We need the upper half of a drone's floating hull, 40 a year. It keeps water out and must let radio through.

Datum is the hull's centre in the plane of its four arms, which lie at 0, 90, 180 and 270°. In that plane it is glued to a lower half with a round rim of 213 mm radius. Inside, a band 20 mm high laps this seam and is glued to both halves. On each arm axis a 29 mm sleeve runs out to a clamp flange, 32 mm across, whose inner face is 260 mm from the centre. The hull must fair round the sleeve and be glued to that flange.

On top sits a hatch with a flange of 178 x 212 mm, its sides at 45° to the arms. It needs a flat seat 64 mm above datum. Four M4 knobs pass through on a 162 x 196 mm grid. A coaming of 139.7 x 181.7 mm rises through the seat from a stiffening rim glued beneath. Expect sun, spray and salt.

Forty large, thin shells a year suit vacuum forming: one tool, and a sheet that stands sun and salt. I choose ASA, nominally 2 mm thick, painted.

The body is a shallow lens that leaves the rim with 3° of draft, so it lifts off the tool. Four bullet-shaped fairings cover the sleeves and end 0.12 mm short of the clamp flanges, for glue. The rim stops 0.09 mm above the datum plane, half of the seam's glue line.

A lens alone can't seat the hatch: toward the flange's corners, some 135 mm out, it has dropped to about 55 mm. So a plinth with sides sloping at 35° carries a flat deck of 182 x 216 mm at 64 mm. The slope also releases from the tool.

After forming, the router cuts an opening of 140.5 x 182.5 mm, which clears the coaming by 0.4 mm a side, and four 4.5 mm knob holes.

The part in CadQuery (millimetres):

```python
"""Upper hull."""

import math
import cadquery as cq

M4_CLEAR = 4.5
GLUE = 0.12
HULL_WALL = 2
HULL_DRAFT = 3
LENS = [(213, 0), (209, 13), (197, 27), (174, 41), (141, 53), (105, 61), (60, 67), (0, 69)]
FAIRING = [(110, 51), (165, 50), (195, 46), (220, 38), (242, 28), (260, 17.2), (268, 11.5)]
NOSE_X = 260
DECK_Z = 64
DECK = (182, 216, 13)
PLINTH_H, PLINTH_SPREAD = 21, 30
HATCH_OPENING = (140.5, 182.5, 15)
SEAM_GAP = 0.18
KNOB_GRID = (162, 196)


def inward(points, inset, tangents=None):
    """Points of the curve that runs inset to the left of the spline through points."""
    curve = cq.Edge.makeSpline(
        [cq.Vector(*p) for p in points],
        tangents=tangents and [cq.Vector(*t) for t in tangents],
        scale=False,
    )
    steps = [(k / 30) ** 1.5 for k in range(31)]
    places = [(curve.positionAt(t), curve.tangentAt(t)) for t in steps]
    return [(p.x - d.y * inset, p.y + d.x * inset) for p, d in places]


def hull_form(inset):
    """The upper half of the lens and its fairings, inset under the skin."""
    lean = math.radians(HULL_DRAFT)
    ways = [(-math.sin(lean), math.cos(lean)), (-1, 0)]
    lens = inward(LENS, inset, ways)
    lens[0] = (lens[0][0] + lens[0][1] * math.tan(lean), 0)
    lens[-1] = (0, lens[-1][1])
    bullet = inward(FAIRING, -inset)
    fairing = (
        cq.Workplane("XY")
        .spline(bullet)
        .lineTo(bullet[-1][0] + bullet[-1][1] / 2, 0)
        .lineTo(bullet[0][0], 0)
        .close()
        .revolve(180, (0, 0, 0), (1, 0, 0))
    )
    form = (
        cq.Workplane("XZ")
        .spline(lens, tangents=ways, scale=False)
        .lineTo(0, 0)
        .close()
        .revolve(360, (0, 0, 0), (0, 1, 0))
    )
    for angle in (0, 90, 180, 270):
        form = form.union(fairing.rotate((0, 0, 0), (0, 0, 1), angle))
    return form


def upper_form(inset):
    slope = math.atan2(PLINTH_H, PLINTH_SPREAD)
    top = -inset * math.tan(slope / 2)
    foot, deck = (
        cq.Sketch()
        .rect(DECK[0] + 2 * grow, DECK[1] + 2 * grow, angle=-45)
        .vertices()
        .fillet(DECK[2] + grow)
        .reset()
        for grow in (top + PLINTH_SPREAD, top)
    )
    plinth = (
        cq.Workplane("XY", origin=(0, 0, DECK_Z - inset - PLINTH_H))
        .placeSketch(foot, deck.moved(cq.Location(cq.Vector(0, 0, PLINTH_H))))
        .loft(ruled=True)
    )
    above = (
        cq.Workplane("XY", origin=(0, 0, DECK_Z - inset))
        .rect(2 * NOSE_X, 2 * NOSE_X)
        .extrude(DECK_Z)
    )
    return plinth.union(hull_form(inset)).cut(above)


def trim_box():
    """The shells end a glue line short of each other and of the arm clamps."""
    return (
        cq.Workplane("XY", origin=(0, 0, SEAM_GAP / 2))
        .rect(2 * (NOSE_X - GLUE), 2 * (NOSE_X - GLUE))
        .extrude(2 * DECK_Z)
    )


deck_plane = cq.Plane(origin=(0, 0, DECK_Z), xDir=(1, -1, 0), normal=(0, 0, 1))
hatch = (
    cq.Workplane(deck_plane)
    .placeSketch(cq.Sketch().rect(*HATCH_OPENING[:2]).vertices().fillet(HATCH_OPENING[2]).reset())
    .extrude(2 * HULL_WALL, both=True)
)
knob_holes = (
    cq.Workplane(deck_plane)
    .rarray(*KNOB_GRID, 2, 2)
    .circle(M4_CLEAR / 2)
    .extrude(2 * HULL_WALL, both=True)
)

result = (
    upper_form(0)
    .cut(upper_form(HULL_WALL))
    .intersect(trim_box())
    .cut(hatch)
    .cut(knob_holes)
)
```
